The free end of a 20 mm ball screw, in a robot's lift, needs a support that keeps it on its axis at up to 450 rpm. The screw's 15 mm journal carries a 6002 ball bearing, 32 mm outside and 9 mm wide. All thrust is taken at the other end, so here only the weight of the screw and small side forces arrive, and the screw must be free to lengthen with heat. The support stands on a milled seat 37.1 mm below the screw's axis, with M6 threads 50 mm to either side, 0.5 mm farther from the nut than the middle of the bearing. At the end of its stroke the nut's screw heads come within 4.7 mm of the bearing. One per robot, 1,000 a year.

With hardly any load, position is what counts: the bore must be parallel to the seat and at the right height. The block is milled and bored from 6061-T6 bar, then powder-coated with the bore and the sole masked. A coat of 0.06 to 0.1 mm would close the bore by up to 0.2 mm and keep the bearing out, and under the sole it would lift the bore.

The bore is 32 mm, to H7, and runs straight through the 16 mm thickness, without a shoulder. The bearing's outer ring has 0 to 0.036 mm of play there, and can slide in it as the screw warms. The block overlaps the bearing by 3 mm toward the nut and 4 mm behind, and still clears the nut's screw heads by 1.7 mm.

Round the bore at least 6 mm of metal remains. Two feet reach out to ±58 mm and end 4.5 mm below the axis, so the screws are driven from above beside the bearing's housing. Their 6.6 mm holes let the block find its place on the screw before it is tightened. The inner corners have a radius of 8.5 mm, which the cutter leaves.

The model, in CadQuery:

```python
"""Tail block, drawn about the screw's axis z, which runs toward the nut from the block's far face. y is up, so FRONT points down at the seat."""

import cadquery as cq

PLATE = 7.94
FOOT_Z = 253
LEAD_IN = 0.6
BASE_Z1 = 33
PILLAR_H = 148
TOP_Z0 = BASE_Z1 + PILLAR_H
TOP_Z1 = TOP_Z0 + PLATE
SLEW_H = 15
SLEW_SEAT = 1.5
HUB_Z = TOP_Z1 - SLEW_SEAT + SLEW_H
HUB_RISE = 6.5
TURRET_Z0 = HUB_Z + HUB_RISE
TURRET_Z1 = TURRET_Z0 + PLATE
BED_DEPTH = 1
BED_Z = TURRET_Z1 - BED_DEPTH  # height of the block's milled seat above the floor
SCREW_Z = FOOT_Z - BED_Z
YOKE_FILLET = 8.5
CROSSHEAD_WEB = -4.5
TAIL_OD = 32
TAIL_W = 16
TAIL_HALF = 58
TAIL_SCREW_X = 50
CLEARANCE = {3: 3.4, 3.5: 4, 4: 4.5, 5: 5.5, 6: 6.6, 8: 9}


def symmetric(half):
    """An outline from its half on the +x side."""
    return half + [(-x, y) for x, y in reversed(half)]


TAIL_OUTLINE = [(TAIL_HALF, -SCREW_Z), (TAIL_HALF, CROSSHEAD_WEB), (22, CROSSHEAD_WEB), (22, 22)]
FRONT = cq.Plane(origin=(0, CROSSHEAD_WEB, TAIL_W / 2), xDir=(1, 0, 0), normal=(0, -1, 0))

TAIL_HOLES = (
    cq.Workplane(FRONT)
    .pushPoints([(TAIL_SCREW_X, 0), (-TAIL_SCREW_X, 0)])
    .circle(CLEARANCE[6] / 2)
    .extrude(35)
)

# hollow corners take the cutter's radius
hollow = cq.selectors.BoxSelector((-23, CROSSHEAD_WEB - 0.5, -1), (23, CROSSHEAD_WEB + 0.5, TAIL_W + 1))

block = (
    cq.Workplane("XY")
    .circle(TAIL_OD / 2)
    .polyline(symmetric(TAIL_OUTLINE))
    .close()
    .extrude(TAIL_W)
    .faces("<Z")
    .edges("%CIRCLE")
    .chamfer(LEAD_IN)
    .edges(hollow)
    .fillet(YOKE_FILLET)
    .edges("|Z and (>Y or <X or >X)")
    .fillet(3)
    .cut(TAIL_HOLES)
)

result = block
```
